Settings on a circuit breaker's front must be readable at all times but protected from stray fingers. We need a hinged window over the dials, lamps and USB socket, opened with a fingernail and swinging about 100°.

Measure x from the centreline, y from mid-length (the strip lies on the negative side) and z from the mounting plate, in mm. The dial strip is at z 84, from y −47.5 to −30.4 and 106.5 wide; dials stand up to z 84.4. Beyond y −30.4 the face steps up to z 88, and the closed window should be flush with it.

Two lugs, x ±50.6 to ±53.2, y −47.5 to −44.1, have 1.8 holes at y −45.8, z 86. A fixed post at x 45.8 to 48.6, y −36.15 to −32.8, reaches z 88. Its barb projects 0.6 toward −y, with its underside starting at z 86.4. Make 60,000 a year.

Clear polycarbonate suits a window that also has to flex, both in fitting and at its catch. It is injection moulded in a polished tool.

The pane is 1.5 mm thick, with its front at z 88 and its back at z 86.5, so it clears the dials by 2.1 mm. A rim along three sides, broken at the middle of the upper edge, reaches to 0.1 mm above the strip.

Pins of 1.6 mm turn in the 1.8 mm holes and enter each lug by 1.3 mm. The flap is bowed to snap them in.

A window in the pane clears the fixed post. In it, a tongue 7.3 mm long and 1.1 mm thick bends sideways by 0.45 mm to pass the barb, then sits under it. Along the upper edge the gap to the step is 0.3 mm, too narrow for a nail. At the middle the edge is set back to leave 2.2 mm. That lets a nail in, but a rim that ran on there down to 0.1 mm above the strip would give it nothing to lift by: its smooth outer face would lean 0.5° away from the nail. So the rim is left out below the pane from x −8.5 to 8.5, and the nail hooks under the pane's edge at z 86.5, with 2.5 mm of room above the strip.

The model, in CadQuery:

```python
"""Flap."""

import math

import cadquery as cq

WIDTH = 107
DRAFT = 0.5
FACE = 88
DIAL_FACE = 84
SIDE = WIDTH / 2
SIDES = (-1, 1)
STRIP_Y = -30.4
CATCH_Y = -36.3
CATCH_Z = 86.4
TONGUE_X = (41.3, 48.6)
FLAP_PIVOT = (-45.8, 86)
FLAP_T = 1.5
LUG_X = 50.6
LUG_HOLE = 1.8


def mirrored(half):
    """The whole of an outline that is symmetric about x = 0."""
    return half + [(-x, y) for x, y in reversed(half)]


def block(x0, x1, y0, y1, z0, z1, r=0, taper=DRAFT):
    """A block from z0 to z1 that narrows toward z1 by the taper."""
    face = cq.Sketch().rect(x1 - x0, y1 - y0)
    if r:
        face = face.vertices().fillet(r).reset()
    return (
        cq.Workplane("XY", origin=((x0 + x1) / 2, (y0 + y1) / 2, z0))
        .placeSketch(face)
        .extrude(z1 - z0, taper=taper)
    )


FLAP_EDGE = (SIDE - 0.2, STRIP_Y - 0.3, DIAL_FACE + 0.1)
x, top, back = FLAP_EDGE

# plate, with the narrower strip between the lugs
flap = block(-x, x, -43.5, top, back, FACE, 0.5).union(
    block(0.2 - LUG_X, LUG_X - 0.2, -46, -40, back, FACE)
)

# notch in the top edge, widest at the face
notch = (
    cq.Workplane("XY", origin=(0, 0, FACE))
    .polyline(mirrored([(13.4, top + 1.9), (8, top - 1.9)]))
    .close()
    .offset2D((FACE - back) * math.tan(math.radians(DRAFT)), "intersection")
    .extrude(back - FACE, taper=DRAFT)
)
flap = flap.cut(notch)

flap_hollow = (
    cq.Workplane("XY", origin=(0, 0, back))
    .polyline(
        mirrored(
            [
                (LUG_X - 1.7, -47),
                (LUG_X - 1.7, -42.1),
                (x - 1.4, -42.1),
                (x - 1.4, top - 1.3),
                (11.2, top - 1.3),
                (8.5, top - 3.1),
                (8.5, top),  # no rim below the notch, so that a nail hooks under the pane
            ]
        )
    )
    .close()
    .extrude(FACE - FLAP_T - back)
)
flap = flap.cut(flap_hollow)

# bar along the pivot
bar_z = FLAP_PIVOT[1] - 1.2
bar = (
    cq.Workplane("XY", origin=(0.3 - LUG_X, -47.5, bar_z))
    .box(2 * (LUG_X - 0.3), 1.6, FACE - bar_z, centered=False)
    .edges("|X and <Y")
    .fillet(0.5)
)
flap = flap.union(bar)

flap = flap.cut(block(TONGUE_X[0], 50.5, -38.4, -32.3, FACE, back, 0.5))  # window round the post
flap = flap.union(
    block(TONGUE_X[0] - 1.4, TONGUE_X[0], -38.4, -35.2, FACE - FLAP_T, back + 0.6, taper=0)
)
flap = flap.union(block(*TONGUE_X, CATCH_Y - 1.1, CATCH_Y, CATCH_Z, back + 0.6, taper=0))

for s in SIDES:
    axle = (
        cq.Workplane("YZ", origin=(s * (LUG_X - 0.5), *FLAP_PIVOT))
        .circle((LUG_HOLE - 0.2) / 2)
        .extrude(s * 1.8)
    )
    flap = flap.union(axle)

result = flap
```
